Please design the slider that carries a selector switch's motion to a contact block. Each switch has two, at three and nine o'clock, so we need 400,000 a year.

Heights run forward from the panel face. A cam on an acetal sleeve of 14 mm diameter drives it: a groove down to radius 5.5, with walls at z -8.25 and -10.85 at rest, moves it 3.9 mm rearward and back. The metal body guides it in a groove 6 mm wide out to radius 8.6, with a narrower one, 4 mm wide, out to radius 9.8. A ring arches over it, 6.6 mm wide inside, its underside at z -7.4 at rest.

The block's plunger sits 8 mm off the axis and pushes back with 10 N. At rest, with the plunger pressing on it, nothing may stand out behind the body's rear face, z -17. It runs in silicone grease for 300,000 operations.

Unfilled nylon 6 slides well on acetal and, having no glass, doesn't abrade the cam. At 400,000 a year it is a multi-cavity moulding. One shape serves both sides, because it is symmetrical about its own mid-plane.

The body is a curved strip 5.8 mm wide and 1.3 mm thick at its middle, with 0.1 mm of play each side in the guide. It runs from z -17 to -8, which keeps 0.6 mm under the arch.

A 2.2 mm pin at z -9.6 reaches in to radius 5.65. On the ramp it carries about 13 N some 0.8 mm from its root: 13 x 0.8 / 1.05 = 10 MPa. It tapers by 3 degrees and lies along the mould's pull.

At the rear, a foot 3.6 mm wide and 1.5 mm high reaches out to radius 9.5, so the plunger at 8 mm lands well inside it.

CAD program (CadQuery, mm):

```python
"""Pusher."""

import cadquery as cq

RUN = 0.1
PLAY = 0.15
GAP = 0.2
REAR_Z = -17
NECK_W = 19
GUIDE_R = 8.6
GUIDE_W = 6
GROOVE_W = 4
ROTOR_R = 7
TRACK_R, PIN_R, PIN_Z, PIN_TAPER = 5.5, 1.1, -9.6, 3
PUSHER_Z, FOOT_H = -8, 1.5


def strip(radius, width, height):
    """A bar from the axis to three o'clock, its end on a circle."""
    y = width / 2
    x = (radius**2 - y**2) ** 0.5
    return (
        cq.Workplane("XY", origin=(0, 0, REAR_Z))
        .moveTo(0, -y)
        .lineTo(x, -y)
        .threePointArc((radius, 0), (x, y))
        .lineTo(0, y)
        .close()
        .extrude(height)
    )


inner_r = ROTOR_R + PLAY
pusher = strip(GUIDE_R - PLAY, GUIDE_W - 2 * RUN, PUSHER_Z - REAR_Z)
# The foot that presses a contact block's plunger
pusher = pusher.union(strip(NECK_W / 2, GROOVE_W - 2 * GAP, FOOT_H))
bore = (
    cq.Workplane("XY")
    .circle(inner_r)
    .extrude(-REAR_Z, both=True)
    .rotate((0, 0, 0), (0, 0, 1), 180)
)
pusher = pusher.cut(bore)
pin = (
    cq.Workplane(cq.Plane((inner_r + PLAY, 0, PIN_Z), (0, 1, 0), (-1, 0, 0)))
    .circle(PIN_R)
    .extrude(inner_r - TRACK_R, taper=PIN_TAPER)
)

result = pusher.union(pin)
```
